One end of a laser's water-cooled pump chamber is closed and held up by this piece, 100 a year, with water at 2 bar and a lamp at 500 V plus ignition pulses. From the centre of the chamber body's end face (z outward, y up), the body has a 44 mm bore, an O-ring round it and M4 threads on a 57 mm circle at 45 degrees; an 8 mm rod at y -9 and a 10 mm lamp at y 9 pass out through seals of 2 mm cord, each pressed by a small plate with M3 screws at x ±11.5. Water from a G1/4 elbow on the +x side must feed the 15 mm flow tubes round rod and lamp, ending at z -0.75, and the space round a reflector with 4.6 mm lugs at x ±11.5; the bench lies at y -59, with M5 threads at x ±27 and a 5 mm dowel at x 0, all at z 34.

High voltage and water meet here, so I mill the piece from acetal, which insulates, does not corrode and cuts cleanly.

One 11 mm drilling from the side, at z 11, does all the feeding. It cuts into the 13 mm chambers round rod and lamp and meets two 5 mm ways at x ±18, which supply the reflector's jacket.

The block is 25 mm thick. The water chambers end at z 18, and the last 7 mm hold a wall and the seals. Each seal's seat is 3 mm wider than its rod or lamp, which squeezes the 2 mm cord by a quarter.

A 43.9 mm spigot, 4 mm long, centres the piece in the body. It has 15.4 mm sockets for the flow tubes and 5 mm holes for the lugs, so quartz and ceramic have play and are not clamped.

The foot, 10 mm thick, reaches out to z 43, clear of the body. Its 5.2 mm hole drops over the dowel, so the chamber returns to its place after a lamp change.

The part in FreeCAD (millimetres):

```python
"""Front chamber end."""

import math

import FreeCAD as App
import Part
from FreeCAD import Vector

UP, DOWN, RIGHT, FRONT = Vector(0, 0, 1), Vector(0, 0, -1), Vector(1, 0, 0), Vector(0, -1, 0)


def pair(half, middle=0):
    return [middle - half, middle + half]


def circle_of(centre, diameter, count, start=0):
    angles = [math.radians(start + 360 * k / count) for k in range(count)]
    return [centre + Vector(math.cos(a), math.sin(a), 0) * (diameter / 2) for a in angles]


PITCH = {3: 0.5, 4: 0.7, 5: 0.8, 6: 1, 8: 1.25, 10: 1.5, 12: 1.75}
TAP_DRILL = {3: 2.5, 4: 3.3, 5: 4.2, 6: 5, 8: 6.8, 10: 8.5, 12: 10.2}
CLEAR = {3: 3.4, 4: 4.5, 5: 5.5, 6: 6.6, 8: 9, 10: 11}
DOWEL_D = 5
BENCH_FLOOR = 12
AXIS_Z = 62
AXIS_H = AXIS_Z - BENCH_FLOOR
WATER_Y = 76
CHAMBER_L = 130
CHAMBER_BORE = 44
CHAMBER_PCD = 57
CHAMBER_END_T = 25
CHAMBER_END_W = 70
ROD_D = 8
LAMP_D = 10
LAMP_RISE = 18
FLOW_TUBE_D = 15
SEAL_DEPTH = 1.6
SEAL_WIDTH = 2.6
WATER_THREAD = 13.16
CHAMBER_FOOT_L, CHAMBER_FOOT_T, CHAMBER_BOLT_X, GLAND_SCREW_X, LUG_X, LUG_D = 18, 10, 27, 11.5, 11.5, 5
JACKET_X = 18
JACKET_WAY = 5
SIDE_PLAY = 0.4


def block(xs, ys, zs):
    return Part.makeBox(xs[1] - xs[0], ys[1] - ys[0], zs[1] - zs[0], Vector(xs[0], ys[0], zs[0]))


def bore(shape, way, places, d, depth):
    """Bores into the face that looks along way, at each of the places."""
    for place in places:
        shape = shape.cut(Part.makeCylinder(d / 2, depth, place, way * -1))
    return shape


def tap(shape, way, places, m, depth):
    """A blind thread; the core hole runs on for the tap's lead."""
    shape = bore(shape, way, places, m, depth)
    return bore(shape, way, places, TAP_DRILL[m], depth + 3 * PITCH[m])


CHAMBER_SCREWS = circle_of(Vector(0, 0, CHAMBER_END_T), CHAMBER_PCD, 4, 45)
CHAMBER_WAYS = [(-LAMP_RISE / 2, ROD_D), (LAMP_RISE / 2, LAMP_D)]
side = RIGHT

port_z, bottom = WATER_Y - CHAMBER_L / 2, -AXIS_H - LAMP_RISE / 2
port = Vector(side.x * CHAMBER_END_W / 2, 0, port_z)

end = block(pair(CHAMBER_END_W / 2), (bottom, CHAMBER_END_W / 2), (0, CHAMBER_END_T))
top_corners = [
    e for e in end.Edges
    if abs(e.Length - CHAMBER_END_T) < 1e-6 and e.CenterOfMass.y > CHAMBER_END_W / 2 - 1e-6
]
end = end.makeChamfer(8, top_corners)
foot = block(pair(CHAMBER_END_W / 2), (bottom, bottom + CHAMBER_FOOT_T), (0, CHAMBER_END_T + CHAMBER_FOOT_L))
boss = Part.makeCylinder((CHAMBER_BORE - 0.1) / 2, 4, Vector(0, 0, -4))
end = end.fuse(foot).fuse(boss).removeSplitter()

end = bore(end, DOWN, [Vector(x, 0, -4) for x in pair(LUG_X)], LUG_D, 4)  # for the reflector's lugs
for y, d in CHAMBER_WAYS:
    end = bore(end, DOWN, [Vector(0, y, -4)], FLOW_TUBE_D + SIDE_PLAY, 4)
    end = bore(end, DOWN, [Vector(0, y, 0)], 13, port_z + 7)
    end = bore(end, UP, [Vector(0, y, CHAMBER_END_T)], d + 0.2, CHAMBER_END_T)
    end = bore(end, UP, [Vector(0, y, CHAMBER_END_T)], d + 2 * SEAL_DEPTH - 0.2, SEAL_WIDTH)
    end = tap(end, UP, [Vector(x, y, CHAMBER_END_T) for x in pair(GLAND_SCREW_X)], 3, 9)
end = bore(end, side, [port], 11, CHAMBER_END_W / 2 + JACKET_X + JACKET_WAY)
end = bore(end, DOWN, [Vector(x, 0, -4) for x in pair(JACKET_X)], JACKET_WAY, port_z + 4)
end = bore(end, side, [port], 11.8, 21)
end = bore(end, side, [port], WATER_THREAD, 14)
end = bore(end, UP, CHAMBER_SCREWS, CLEAR[4], CHAMBER_END_T)
foot_z = CHAMBER_END_T + CHAMBER_FOOT_L / 2
end = bore(end, FRONT, [Vector(x, bottom, foot_z) for x in pair(CHAMBER_BOLT_X)], CLEAR[5], CHAMBER_FOOT_T)
end = bore(end, FRONT, [Vector(0, bottom, foot_z)], DOWEL_D + 0.2, CHAMBER_FOOT_T)

result = end.removeSplitter()
Part.show(result)
```
